Design the vacuum-tight link between a steel floor and a ceramic insulator. The datum is a ledge in the floor; up is the air side.

- **Floor:** stainless, 17 ppm/K. Above the ledge is a seat 15 mm H7 and 2 mm deep; below it a 14.2 mm hole, 2 mm long.
- **Insulator:** alumina, about 7 ppm/K, on the same axis. It is 11.2 mm across from 18.2 mm below the ledge to 3 mm above, then widens. Seal anywhere on that length, on a metallised band that adds 0.02 mm a side, but leave the lowest 9 mm bare.
- **Live metal** starts 16 mm above the ledge; keep 7 mm of air.
- **Loads:** 200 N downward along the axis, or 100 N sideways applied 48.5 mm above the ledge.
- **Heat:** joined in one furnace run at 820 °C with silver-copper filler, then 300 bakes at 450 °C.
- **Quantity:** 1,000 a year.

Steel and ceramic pull apart at every bake, so something between them must flex. I use a funnel in Kovar, which expands nearly like alumina. The foot is brazed in the seat, the neck round the ceramic, and a free cone 4 mm long and 0.35 mm thick joins them. Bending in that wall dies out in about 3.6 mm, so little reaches the ceramic.

The neck is 3.2 mm long, giving 113 mm² of braze. The sideways load acts 52.5 mm above it and causes 144 MPa, against a yield of about 345.

The foot rests on the ledge and stands 0.5 mm proud, inside its filler ring. It has only 0.015 mm a side when cold, because the steel opens the gap by about 0.05 in the furnace. Drawing wouldn't hold that fit, so the sleeve is turned from bar in one chucking, inside first while the wall is still thick. A 0.2 mm radius eases the corner between cone and foot.

The model, in build123d:

```python
"""Base sleeve. Its neck, on z = 0, is brazed to the ceramic from a ring laid in the cone; its foot to seat and ledge."""

from build123d import *

SEAL_GAP = 0.04  # round the ceramic; opens by 0.01
FOOT_GAP = 0.015  # in the steel, which grows away by 0.05
METALLISING = 0.02  # with its nickel, on the seal bands of the ceramic
SEAT_D = 15  # H7
SEAT_L = 2
SEAL_D = 11.2  # the insulator, below where it widens
SEAL_R = SEAL_D / 2 + METALLISING + SEAL_GAP
SLEEVE_WALL = 0.35
SEAL_L = 3.2  # brazed round the ceramic
CONE_L = 4
CONE_R = 6.8  # outside, at the foot
ROOT_R = 0.2
FOOT_L = SEAT_L + 0.5  # stands proud, inside its filler ring
FOOT_EDGE = 0.1
FOOT_R = SEAT_D / 2 - FOOT_GAP
FOOT_Z = SEAL_L + CONE_L
SLEEVE_L = FOOT_Z + FOOT_L
SLEEVE_INSIDE = [(SEAL_R, 0), (SEAL_R, SEAL_L), (CONE_R - SLEEVE_WALL, FOOT_Z + SLEEVE_WALL),
                 (FOOT_R - SLEEVE_WALL, FOOT_Z + SLEEVE_WALL + FOOT_R - CONE_R), (FOOT_R - SLEEVE_WALL, SLEEVE_L)]
SLEEVE_OUTSIDE = [(SEAL_R + SLEEVE_WALL, 0), (SEAL_R + SLEEVE_WALL, SEAL_L), (CONE_R, FOOT_Z),
                  (FOOT_R - FOOT_EDGE, FOOT_Z), (FOOT_R, FOOT_Z + FOOT_EDGE), (FOOT_R, SLEEVE_L)]

with BuildPart() as sleeve:
    with BuildSketch(Plane.XZ) as wall:
        Polygon(*SLEEVE_OUTSIDE, *reversed(SLEEVE_INSIDE), align=None)
        fillet(wall.vertices().sort_by_distance((CONE_R, FOOT_Z))[0], ROOT_R)
    revolve(axis=Axis.Z)

result = sleeve.part
```
